A flight camera pivots between two upright metal plates on a quadcopter, and the rotors shake those plates at up to 470 Hz. Your part sits between camera and plate, one on each side: it keeps the shake out and holds the tilt by friction, set by hand.

Measure outward from the camera's side face, on the pivot axis. The plate runs from 0.5 to 5.5 mm. Its window has six sides, with corners at (−8, 0), (−4, ±5.5), (3, ±5.5) and (6, 0), rounded 1.3 mm. On both faces the window's two pointed ends are 1.5 mm longer, to a depth of 1 mm. An M2 screw with a nylon locking patch, 8 mm long with a 3.8 mm head, comes through from outside into the camera, which has 4.5 mm of thread.

The camera weighs 6 g. No free play is allowed. 1,000 a year.

Softness is wanted for two jobs here, damping and grip, so the material is TPU. I mould it, because the fit depends on an even 0.15 mm of squeeze all round.

The body follows the six-sided window and is 0.15 mm larger on every side, so it can't rattle or turn. A 0.5 mm chamfer on the outer end helps it in. On the camera's side a flange 1.2 mm thick drops 1 mm into the longer recess and stands 0.2 mm proud, which leaves 0.3 mm to the camera. In flight the camera therefore touches only the hub in the insert's middle, and a sideways knock lands on the soft rim before the plate. The flange's points end about 0.3 mm short of the recess's, to let it seat.

Overall length is 4.5 mm. That puts the screw's head level with the floor of the outer recess and leaves 3.5 mm of thread in the camera. Tightening squeezes the hub between the screw's head and the camera, which sets the friction. To change the tilt, slacken both screws a little, turn the camera by hand and tighten them again: turned against the full friction, the hubs would wind up their arms and spring back. The hole is 2.3 mm.

A solid insert would grip but not keep the shake out. It puts 0.5 mm of TPU over about 128 mm² between plate and camera, which at a shear modulus of 8 MPa makes some 2,000 N/mm a side. On two of those a 6 g camera rides at about 4 kHz, and even a tenth of that stiffness leaves 1.3 kHz. To cut a 470 Hz shake it must ride below 330 Hz. So the middle is a 5 mm hub round the screw, hung in the rim on three curved arms, 0.6 mm thick and 2 mm deep.

TPU's tensile modulus is three times its shear modulus, 24 MPa, so an arm's EI is 24 × 2 × 0.6³ / 12 = 0.86 N·mm². The arm's ends can't turn, so its stiffness is EI over the second moment of its centre line: 1.7 mm³ for a push along its chord and 22 mm³ for one across it. That makes 0.51 and 0.04 N/mm, and three arms at 120° make 1.5 × 0.55 = 0.8 N/mm a side, whichever way the push comes across the pivot. On two sides the camera rides at about 83 Hz. Shake above 120 Hz is cut, and at 470 Hz about 3% comes through. Along the pivot the arms also twist, and are softer still at some 0.2 N/mm a side.

CAD program (build123d, mm):

```python
"""Camera insert."""

import math
from build123d import *

POST_Y = 12.5  # from the camera's middle to the middle of each plate
M2_CLEAR = 2.3
CAGE_T = 5
EYE_FRONT, EYE_REAR, EYE_HALF, EYE_R = -8, 6, 5.5, 1.3  # six-sided window for the insert, about the camera's pivot
EYE_FLAT = (-4, 3)
SEAT_MORE, SEAT_DEPTH = 1.5, 1  # the insert's flange lies in a longer recess
INSERT_T, INSERT_SQUEEZE, INSERT_LEAD_IN = 4.5, 0.15, 0.5  # the soft insert is so much larger a side than its window
CAMERA_W = 19
HUB_D, ROOM_D = 5, 8.8  # the hub alone touches the camera; the rim is open round it
RIM_GAP = 0.3  # from the camera to the rim
ARM_H = 2
ARM = [(2, -0.3), (3.6, -0.3, 0.5), (3.6, 3.6, 3), (0.3, 3.6, 0.2), (0.3, 4.8), (-0.3, 4.8), (-0.3, 3, 0.5), (3, 3, 2.4), (3, 0.3, 0.2), (2, 0.3)]  # one of three from hub to rim, thin enough to keep the shake out
BOTTOM = (Align.CENTER, Align.CENTER, Align.MIN)


def outline(corners, plane=Plane.XY):
    """A face through corners (x, y) or (x, y, radius)."""
    turns = []
    for before, corner, after in zip(corners[-1:] + corners[:-1], corners, corners[1:] + corners[:1]):
        at = Vector(*corner[:2])
        a, b = ((Vector(*p[:2]) - at).normalized() for p in (before, after))
        half, r = math.radians(a.get_angle(b)) / 2, corner[2] if len(corner) > 2 else 0
        turns.append((at + a * r / math.tan(half), at + (a + b).normalized() * r * (1 / math.sin(half) - 1), at + b * r / math.tan(half)) if r else (at,))
    edges = []
    for turn, after in zip(turns, turns[1:] + turns[:1]):
        edges += [Edge.make_three_point_arc(*turn)] if len(turn) == 3 else []
        edges.append(Edge.make_line(turn[-1], after[0]))
    face = Face(Wire(edges))
    return plane * (face if face.normal_at().Z > 0 else -face)


def flipped(corners):
    return [(c[0], -c[1], *c[2:]) for c in corners[::-1]]


def eye(more=0):
    """The insert's six sides about the camera's pivot; more lengthens it into the flange."""
    half = [(x, EYE_HALF, EYE_R) for x in EYE_FLAT]
    return [(EYE_FRONT - more, 0, EYE_R), *half, (EYE_REAR + more, 0, EYE_R), *flipped(half)]


flange = POST_Y - CAGE_T / 2 + SEAT_DEPTH - CAMERA_W / 2
with BuildPart() as body:
    for more, high in ((SEAT_MORE - INSERT_LEAD_IN, flange), (0, INSERT_T)):
        with BuildSketch():
            add(outline(eye(more)))
            offset(amount=INSERT_SQUEEZE)
        extrude(amount=high)
    chamfer(body.faces().sort_by(Axis.Z)[-1].edges(), INSERT_LEAD_IN)
    Hole(ROOM_D / 2)
    Box(30, 30, RIM_GAP, align=BOTTOM, mode=Mode.SUBTRACT)
    arm = outline(ARM, Plane.XY.offset((INSERT_T - ARM_H) / 2))
    extrude([Rot(0, 0, turn) * arm for turn in (0, 120, 240)], ARM_H)
    Cylinder(HUB_D / 2, INSERT_T, align=BOTTOM)
    Hole(M2_CLEAR / 2)

result = body.part
```
